When a cat holds the tail of a motor-driven toy, the tail's hub must slip on its shaft at 0.06 to 0.08 N m, in both directions, and catch again by itself. This part turns with the shaft and drives the hub. The shaft is 7.7 mm round with two flats 6.4 mm apart, which end below in shoulders. The acetal hub's flat underside lies 3 mm above those shoulders, inside a skirt of 19.6 mm bore, and can be given any matching shape. A spring presses the hub down with 7 N, gains 1.4 N for each millimetre that the hub rises, and lets it rise a millimetre. A fixed collar, 15.4 to 18.4 mm across, ends 0.3 mm below the shoulders and may catch the part under a blow.

Plain friction would change with grease and wear, so the torque comes mainly from slopes. Twelve radial teeth, 0.6 mm high with 40 degree flanks on both sides, stand on the disc's top between 5.5 and 7 mm radius. They are as wide inside as outside, so a turning hub climbs them at their outer ends, and at the top the spring presses with 7.8 N. With friction of 0.2, the hub rides over them at 7.8 N × 7 mm × tan(40° + 11°) = 67 N mm, alike in both directions. Teeth that ran out to 9 mm radius would slip only at 7.8 N × 9 mm × tan(40° + 11°) = 87 N mm, 7 N mm above the band. The hub drops into the next tooth after 30 degrees, and 0.6 mm of lift is well within the spring's travel.

The disc is moulded in PA6, since nylon against the hub's acetal wears better than acetal on itself. It is 3 mm thick, filling the height from shoulders to hub. The bore copies the shaft with its two flats, 0.15 mm wider across them, and slides on without a fastener. At 18.6 mm across, it clears the skirt and covers the whole collar, which can then support its rim.

CAD program (CadQuery, mm):

```python
"""Clutch disc."""

import math
import cadquery as cq

RIB_DRAFT = 0.5
SHAFT_D = 8
SHAFT_FLATS = 6.4
THRUST_Z = 17
RUNNING = 0.2
WEB_Z = 38
DETENTS, DETENT_H, DETENT_RAMP, DETENT_TIP, DETENT_R0, DETENT_R1 = 12, 0.6, 40, 0.4, 5.5, 7  # the hub climbs at DETENT_R1, which sets the torque
DISC_D, DISC_T = 18.6, 3
DISC_Z = WEB_Z - DISC_T


def taper(depth):
    """What a drafted post or hole loses in width over that depth."""
    return 2 * depth * math.tan(math.radians(RIB_DRAFT))


def detents(body, z):
    """Radial teeth that point up from z."""
    spread = DETENT_H / math.tan(math.radians(DETENT_RAMP))
    tooth = (
        cq.Workplane("YZ")
        .workplane(offset=DETENT_R0)
        .polyline([
            (DETENT_TIP / 2 + spread, z),
            (DETENT_TIP / 2, z + DETENT_H),
            (-DETENT_TIP / 2, z + DETENT_H),
            (-DETENT_TIP / 2 - spread, z),
        ])
        .close()
        .extrude(DETENT_R1 - DETENT_R0)
    )
    for i in range(DETENTS):
        body = body.union(tooth.rotate((0, 0, 0), (0, 0, 1), i * 360 / DETENTS))
    return body


bore = (
    cq.Workplane("XY")
    .circle((SHAFT_D - taper(DISC_Z - THRUST_Z) + RUNNING) / 2)
    .extrude(DISC_T)
    .intersect(
        cq.Workplane("XY").box(2 * SHAFT_D, SHAFT_FLATS + 0.15, DISC_T, centered=(True, True, False))
    )
)

disc = cq.Workplane("XY").circle(DISC_D / 2).extrude(DISC_T).cut(bore)
result = detents(disc, DISC_T)
```
